Two identical folding handles stand side by side over the middle of a tool box so that one hand takes both, 100,000 handles a year. Each turns in two sockets, 6.7 mm in bore, that open 64 mm from mid-length and end in a dome at 83 mm. With the box level, the centreline lies 30 mm sideways from the pivot axis. Between them runs the lid's ridge, an edge of 2.4 mm radius centred 26 mm sideways and 8 mm up (10 mm on the other lid), which the raised handle should press down. Let go, the handle folds back on to the lid, whose rear edge is about 50 mm from the axis. Raised, the grip must stay within 52 mm above the axis and is pulled with 85 N, up and toward the centreline at about 45°.

One length of 6 mm S235 rod, bent on a wire former, makes pivots, legs and grip without a joint. With 42.5 N at each end and at most 80 mm to mid-grip, the bending stress is 42.5 × 80 / 21.2 = 160 MPa, under the yield of 235.

The ends turn outward and finish 81 mm from the middle, inside the closed sockets, with a 0.5 mm chamfer to help them in.

Each leg first runs low over the lid toward the ridge and then curves upward on a 19 mm radius. The outside of that curve bears on the ridge, so the slanting pull keeps the lid shut and the grip stops close to the centreline, beside its twin.

The legs stand 112 mm apart, with 12 mm corners, which leaves 88 mm of straight grip. The grip runs 52.5 mm from the axis, so when dropped it comes to rest on the lid's rear edge.

The model, in OpenSCAD:

```openscad
// Handle.

$fn = 96;

ROD_D = 6;
ROD_END = 81;
LEG_X = 56;
ROD_CHAMFER = 0.5;
KNEE_R = 7.5;
LEG_START = 3;
LEG_ANGLE = 7;
LEG_R = 19;
LEG_BEND = 66.5;  // raised on the shut box, the grips meet
LEG_RUN = 14.5;
GRIP_R = 12;
BEND_STEPS = 24;

function direction(angle) = [0, cos(angle), sin(angle)];

start = direction(LEG_ANGLE);
end = direction(LEG_ANGLE + LEG_BEND);
inward = [-1, 0, 0];

// A round section of the rod, in the plane of the unit vectors u and v.
function section(point, u, v, r = ROD_D / 2) =
    [for (k = [0 : $fn - 1]) point + r * (cos(k * 360 / $fn) * u + sin(k * 360 / $fn) * v)];

// The sections of a bend that turns u towards w about v; side is -1 where u points to the centre, 1 where it points away.
function bend(centre, r, u, w, v, side) = [
    for (i = [0 : BEND_STEPS])
        let (turn = 90 * i / BEND_STEPS, radial = cos(turn) * u + sin(turn) * w)
            section(centre + side * r * radial, radial, v)
];

// Centre line
knee_centre = [LEG_X + KNEE_R, 0, 0] + KNEE_R * start;
foot_end = [LEG_X, 0, 0] + (KNEE_R + LEG_START) * start;
bow_centre = foot_end + LEG_R * direction(LEG_ANGLE + 90);
bow_end = bow_centre - LEG_R * direction(LEG_ANGLE + LEG_BEND + 90);
leg_end = bow_end + LEG_RUN * end;

// Sections from the end of the pin to the grip
pin = [
    section([ROD_END, 0, 0], start, direction(LEG_ANGLE + 90), ROD_D / 2 - ROD_CHAMFER),
    section([ROD_END - ROD_CHAMFER, 0, 0], start, direction(LEG_ANGLE + 90))
];
knee = bend(knee_centre, KNEE_R, start, -inward, direction(LEG_ANGLE + 90), -1);
bow = [
    for (i = [0 : BEND_STEPS])
        let (radial = direction(LEG_ANGLE + LEG_BEND * i / BEND_STEPS + 90))
            section(bow_centre - LEG_R * radial, -inward, radial)
];
corner = bend(leg_end + GRIP_R * inward, GRIP_R, -inward, end, direction(LEG_ANGLE + LEG_BEND + 90), 1);
half = concat(pin, knee, bow, corner);

// The same sections on the other side, from the grip to the end of the pin
mirrored = [for (i = [len(half) - 1 : -1 : 0]) [for (p = half[i]) [-p[0], p[1], p[2]]]];

// A closed skin over a row of sections.
module skin(sections) {
    last = len(sections) - 1;
    polyhedron(
        points = [for (ring = sections) each ring],
        faces = concat(
            [[for (k = [$fn - 1 : -1 : 0]) k]],
            [
                for (i = [0 : last - 1], k = [0 : $fn - 1])
                    let (a = i * $fn, b = a + $fn, next = (k + 1) % $fn)
                        [a + k, a + next, b + next, b + k]
            ],
            [[for (k = [0 : $fn - 1]) last * $fn + k]]
        ),
        convexity = 6
    );
}

module handle() {
    skin(concat(half, mirrored));
}

handle();
```
